A rover arm's shoulder has a strain-wave reducer driven by a separate motor. This part holds the motor behind the reducer, in line with it, and closes the reducer's rear against sand.

From the rear face of the reducer's flange:
- Flange 138 mm in diameter; eight M6 screws on a 125 mm circle, the first at 22.5 degrees, pass through this part and the flange into the arm's frame.
- Rear spigot: 89.95 mm diameter, 6 mm high.
- The spinning wave generator reaches 3 mm at 38.7 mm radius, and its hub 8 mm at 12 mm radius.
- Motor face: at 18 mm, set by its shaft's length. Pilot 25 x 2 mm, four M4 threads on a 35 mm circle at 45 degrees.
- The motor weighs 0.76 kg, is 126 mm long and reacts with under 5 N m.
- One a year, carried on the turret, so light.

Alignment matters more than strength here, because the motor's shaft carries the wave generator directly. Both registers must be true to each other, so I turn the part from 6061-T6: a 90 mm bore, 6.5 mm deep, for the reducer's spigot, and a 25 mm bore for the motor's pilot.

Between them the wall runs as a cone. It clears the spinning parts inside and joins the wide flange to the small motor face by a short, stiff path, with less metal than a straight-sided cup. The height is the 18 mm that the shaft asks for.

The flange is 6 mm thick and 137 mm across, 1 mm under the reducer's own. It lies under the heads of the screws that hold the whole reducer. The motor's wall is 5 mm. Eight 12 mm holes between the flange screws save weight; they lie outside the spigot, so the reducer stays closed.

The model, in OpenSCAD:

```openscad
// Motor adapter. Sits on the reducer's flange at z = 0.

$fn = 192;
eps = 0.01;

// Evenly spaced spots on a circle.
function ring(d, count, start = 0) =
    [for (k = [0 : count - 1]) d / 2 * [cos(start + 360 * k / count), sin(start + 360 * k / count)]];

// ISO 273
CLEAR_4 = 4.5;
CLEAR_6 = 6.6;
LEAD = 0.5;
SHOULDER_MOTOR_PILOT = 25;
SHOULDER_MOTOR_SCREWS = ring(35, 4, 45);
REDUCER_FLANGE = 138;
REDUCER_BACK = 90;
REDUCER_SCREWS = ring(125, 8, 22.5);
ADAPTER_L = 18;
ADAPTER_WALL = 5;
ADAPTER_FLANGE_T = 6;
ADAPTER_HOLES = ring(120, 8);  // for lightness
ADAPTER_HOLE_D = 12;

// Cuts a hole through a wall, down from its face at that level, at each spot.
module drill(spots, level, d, depth) {
    for (spot = spots)
        translate([spot[0], spot[1], level - depth - eps])
            cylinder(d = d, h = depth + 2 * eps);
}

r = REDUCER_FLANGE / 2 - 0.5;
inside = ADAPTER_L - ADAPTER_WALL;
top = ADAPTER_L;
back = REDUCER_BACK / 2;
pilot = SHOULDER_MOTOR_PILOT / 2;

module adapter() {
    difference() {
        rotate_extrude()
            polygon([
                [back, LEAD], [back + LEAD, 0],
                [r - LEAD, 0], [r, LEAD],
                [r, ADAPTER_FLANGE_T - LEAD], [r - LEAD, ADAPTER_FLANGE_T],
                [52, ADAPTER_FLANGE_T],
                [48, 11],
                [27, top],
                [pilot + LEAD, top], [pilot, top - LEAD],
                [pilot, inside],
                [23, inside],
                [back - 3, 6.5],
                [back, 6.5]
            ]);
        drill(REDUCER_SCREWS, ADAPTER_FLANGE_T, CLEAR_6, ADAPTER_FLANGE_T);
        drill(ADAPTER_HOLES, ADAPTER_FLANGE_T, ADAPTER_HOLE_D, ADAPTER_FLANGE_T);
        drill(SHOULDER_MOTOR_SCREWS, top, CLEAR_4, ADAPTER_WALL);
    }
}

adapter();
```
